Design the side rail at the foot of a floor-standing laboratory machine of about 150 kg. Each machine has a left and a right one, 60 a year.

Measure from the front end. The rail runs to 630 mm. Three 60 mm square cross members butt against its inner face at 0 to 60, 270 to 330 and 570 to 630 mm, flush above and below. Two 60 mm square columns stand on top at 155 to 215 and 410 to 470 mm.

A castor plate lies under each end. Its M6 screws meet the rail 72 and 86 mm from that end, on lines 45 and 15 mm in from the outer face. All other brackets also use M6 on lines 15 mm in from the rail's edges, but their places along it are set at assembly.

Plastic caps close both ends, each with four 6.9 mm pegs, 8 mm long, on a 30 mm square. Indoor use.

Brackets that find their place only at assembly rule out drilled holes; the rail needs a thread anywhere along three faces. An extruded section does that, so I use 6063-T6 profile, sawn to 630 mm and anodised.

The section is 60 x 60 mm, to lie flush with the cross members. Each face has two slots, 15 mm either side of its middle, which puts them on the brackets' lines. A slot is 8.2 mm wide at the mouth and opens to 16.5 mm behind a 2.1 mm lip, so an M6 slot nut can slide in from the end and pull against the lip.

Four 6.8 mm cores run through the corners on a 30 mm square. The caps' 6.9 mm pegs press into them. A cross-shaped hollow in the middle saves weight.

Two square saw cuts are the only shaping left to do.

The model, in FreeCAD:

```python
"""Base rail."""

import FreeCAD as App
import Part
from FreeCAD import Vector

PROFILE, SLOT_OFF, SLOT_W, SLOT_LIP, SLOT_ROOM, SLOT_DEEP, CORE_D = 60, 15, 8.2, 2.1, 16.5, 9, 6.8
FRONT_Y, REAR_Y = -60, 570
LENGTH = REAR_Y - FRONT_Y
TURNS = (0, 90, 180, 270)
Z_AXIS = Vector(0, 0, 1)


def prism(points):
    wire = Part.makePolygon(points + points[:1])
    return Part.Face(wire).extrude(Vector(0, 0, LENGTH))


half = PROFILE / 2
flank = [(0, SLOT_W / 2), (SLOT_LIP, SLOT_W / 2), (SLOT_LIP, SLOT_ROOM / 2), (4.8, SLOT_ROOM / 2), (SLOT_DEEP, SLOT_W / 2)]
slot = [(half - deep, w) for deep, w in flank] + [(half - deep, -w) for deep, w in flank[::-1]]
arm = [(12, -9.5), (19.5, -9.5), (24.5, -4.5), (27.8, -4.5), (27.8, 4.5), (24.5, 4.5), (19.5, 9.5), (12, 9.5)]  # the hollow

bar = Part.makeBox(PROFILE, PROFILE, LENGTH, Vector(-half, -half, 0))
bar = bar.makeFillet(2, [e for e in bar.Edges if e.BoundBox.ZLength > LENGTH / 2])

cuts = []
for turn in TURNS:
    for y in (-SLOT_OFF, SLOT_OFF):
        groove = prism([Vector(x, y + w, 0) for x, w in slot])
        cuts.append(groove.rotated(Vector(0, 0, 0), Z_AXIS, turn))

for x in (-SLOT_OFF, SLOT_OFF):
    for y in (-SLOT_OFF, SLOT_OFF):
        cuts.append(Part.makeCylinder(CORE_D / 2, LENGTH, Vector(x, y, 0)))

cuts.append(prism([App.Rotation(Z_AXIS, turn).multVec(Vector(x, y, 0)) for turn in TURNS for x, y in arm]))

result = bar.cut(cuts)
Part.show(result)
```
